- Needed: the outer half of a belt clamp that ties a drive belt to a carriage. 900 a year, three per machine.
- Datum: carriage face, midway between the belt's two runs; x along the belt, y across, z up, in mm.
- Inside it, a toothed wedge 36 long and 15 high: toothed face at y 9.17, back leaning 15°, 6.5 thick at its top. It has M3 threads at x ±9, y 5.4 and is drawn upward until home.
- Belt: back at y 10.4 when free, z −3.5 to −18.5; to be squeezed by 0.2.
- Carriage: M3 screws at x ±13, y 13.4, reaching 7.5 below its face; holes of 6.2 above the wedge's screws take their heads.
- Net pull of the belt's two ends: 157 N, at z −11.
- Neighbours: the other belt run's teeth at y −8, a guide block at y 16.5, a sensor flag at x 19.

The wedge needs a stiff channel open at the bottom, so the belt and wedge can be put in from below. I mill it from 6061-T6 flat bar, 36 long, 22 wide and 18 high.

The wall behind the belt stands at y 10.2, which gives the 0.2 squeeze with the wedge home. Its lower edge has a 0.8 chamfer to lead the belt in. The opposite wall leans 15° like the wedge, and is cut on an angle plate. A 3 mm roof takes the wedge's screws. Their holes are 3.8, because the wedge moves sideways as it rises.

The belt-side wall is 6.2 thick, so the carriage's M3 threads, 9 deep, fit inside it. The pull 11 mm below the face gives them only 157 × 11 / 26 = 66 N.

The outside leaves 2.4 to the other belt run but only 0.1 to the guide block, so the jaw must be set square.

The part in CadQuery (millimetres):

```python
"""Back jaw."""

import math
import cadquery as cq

TOOTH_PITCH = 3
LAND_R = 9.17
BACK_R = 10.4
JAW_H = 18
JAW_SIDES = (-5.6, 16.4)
JAW_SCREWS = (13, 13.4)
GRIP_TEETH = 6
WEDGE_H, WEDGE_TOP, WEDGE_SLOPE, WEDGE_SCREWS, BELT_SQUEEZE, JAW_LEAD_IN = 15, 6.5, 15, (9, 5.4), 0.2, 0.8
PITCH = {3: 0.5, 4: 0.7, 5: 0.8, 6: 1, 8: 1.25}
POINT = 0.5 / math.tan(math.radians(59))  # a twist drill's point, in diameters


def tap(m, depth):
    """A blind thread; its core hole runs three pitches further."""
    core, deep = m - PITCH[m], depth + 3 * PITCH[m]
    return (
        cq.Workplane("XZ")
        .polyline([(0, 0), (m / 2, 0), (m / 2, -depth), (core / 2, -depth), (core / 2, -deep), (0, -deep - POINT * core)])
        .close()
        .revolve(360, (0, 0), (0, 1))
    )


JAW_L = 2 * GRIP_TEETH * TOOTH_PITCH
JAW_ROOF = WEDGE_H - JAW_H
WEDGE_BACK = [(LAND_R - WEDGE_TOP, JAW_ROOF), (LAND_R - WEDGE_TOP - WEDGE_H * math.tan(math.radians(WEDGE_SLOPE)), -JAW_H)]


def make_back_jaw():
    """A channel over belt and wedge."""
    wall = BACK_R - BELT_SQUEEZE
    front, back = JAW_SIDES
    jaw = (
        cq.Workplane("YZ")
        .polyline([
            (front, 0),
            (front, -JAW_H),
            WEDGE_BACK[1],
            WEDGE_BACK[0],
            (wall, JAW_ROOF),
            (wall, -JAW_H + JAW_LEAD_IN),
            (wall + JAW_LEAD_IN, -JAW_H),
            (back, -JAW_H),
            (back, 0),
        ])
        .close()
        .extrude(JAW_L / 2, both=True)
    )

    x, y = WEDGE_SCREWS
    jaw = jaw.cut(cq.Workplane("XY").pushPoints([(-x, y), (x, y)]).circle(3.8 / 2).extrude(JAW_ROOF))

    x, y = JAW_SCREWS
    thread = tap(3, 9)
    return jaw.cut(thread.translate((-x, y, 0))).cut(thread.translate((x, y, 0)))


result = make_back_jaw()
```
